A prosthetic thumb is swung across the palm by a small motor and this screw, which must hold its place with the power off; 60 a year, greased, indoors. All distances are from the end of the motor's nose: the 3 mm shaft is 5 mm long with a flat 1 mm from its axis and gives 74 mN m, the cradle round the screw has a floor at 9.3 mm and a 4.02 mm hole on through to 10.7, and between nose and floor there is room for two thrust ball bearings, 4 x 9 x 4 mm, static rating 640 N. A bronze nut, M3 x 0.5 and 6 mm long, travels with its middle from 14.2 to 25.1 mm, the room ends at 29.3 mm, and the screw is pushed and pulled with 250 N in use and up to 600 N in a knock.

The thrust comes from both sides, so a collar sits between the two bearings. It is 7.5 mm across and 1.25 mm thick, which fills the space the bearings leave but for 0.05 mm of end float.

The nut's M3 x 0.5 thread has a lead angle of 3.4 degrees and locks itself when greased. At 600 N its core carries 600 / 4.5 mm² = 133 MPa, comfortable for 42CrMo4. The thread runs to 27.8 mm, so the nut stays almost fully engaged at its far end.

The motor drives through a broached D socket with 0.06 mm of play. The screw floats on the shaft, and the thrust goes into the bearings and not into the gearhead. The socket leaves a wall of 0.45 mm inside the 3.97 mm journal; 74 mN m puts under 10 MPa in it. A 2.5 mm pilot hole runs on past the socket for the broach's chips. All diameters are turned, and the piece is blackened.

The part in FreeCAD (millimetres):

```python
"""Swing spindle."""

import math
import FreeCAD as App
import Part
from FreeCAD import Vector

SHAFT_D, SHAFT_FLAT, SHAFT_L = 3, 1, 5  # the flat lies 1 from the axis
SHAFT_PLAY, PILOT_D, PILOT_Y, PILOT_DEPTH = 0.06, 2.5, 0.25, 5.8  # each screw floats on its shaft by a broached D; the pilot hole runs on for the chips
THRUST_BEARING = (4, 9, 4)
WASHER_T = 0.5
END_FLOAT = 0.05
LEAD_D = 3
HUB_D = 7.5
JOURNAL_D = THRUST_BEARING[0] - 0.03
LEAD_IN = 0.3
CRADLE_FLOOR, SPINDLE_SHOULDER, SPINDLE_TIP = 9.3, 10.1, 27.8


def rod(d, z, top):
    return Part.makeCylinder(d / 2, top - z, Vector(0, 0, z))


def eye(shape, at, d, depth):
    """A bore with a lead-in."""
    shape = shape.cut(Part.makeCylinder(d / 2, depth, at))
    return shape.cut(Part.makeCone(d / 2 + LEAD_IN, d / 2, LEAD_IN, at))


SOCKET_DEPTH = SHAFT_L - WASHER_T + END_FLOAT


def shaft_section(z):
    r, flat = (SHAFT_D + SHAFT_PLAY) / 2, SHAFT_FLAT + SHAFT_PLAY / 2
    half = math.sqrt(r ** 2 - flat ** 2)
    right, left = Vector(half, -flat, z), Vector(-half, -flat, z)
    arc = Part.Arc(right, Vector(0, r, z), left).toShape()
    line = Part.LineSegment(left, right).toShape()
    return Part.Face(Part.Wire([arc, line]))


def shaft_socket(shape, z):
    """The D that a motor's shaft drives, in an end face at z."""
    shape = eye(shape, Vector(0, PILOT_Y, z), PILOT_D, PILOT_DEPTH)
    return shape.cut(shaft_section(z).extrude(Vector(0, 0, SOCKET_DEPTH)))


SWING_SPINDLE = WASHER_T + END_FLOAT, THRUST_BEARING[2] + END_FLOAT, CRADLE_FLOOR - THRUST_BEARING[2]


def spindle(foot, rear, fore):
    journal = rod(JOURNAL_D, foot, SPINDLE_SHOULDER)
    hub = rod(HUB_D, rear, fore)
    lead = rod(LEAD_D, SPINDLE_SHOULDER, SPINDLE_TIP - 0.4)
    tip = Part.makeCone(LEAD_D / 2, LEAD_D / 2 - 0.4, 0.4, Vector(0, 0, SPINDLE_TIP - 0.4))
    screw = journal.multiFuse([hub, lead, tip]).removeSplitter()
    return shaft_socket(screw, foot).removeSplitter()


result = spindle(*SWING_SPINDLE)
Part.show(result)
```
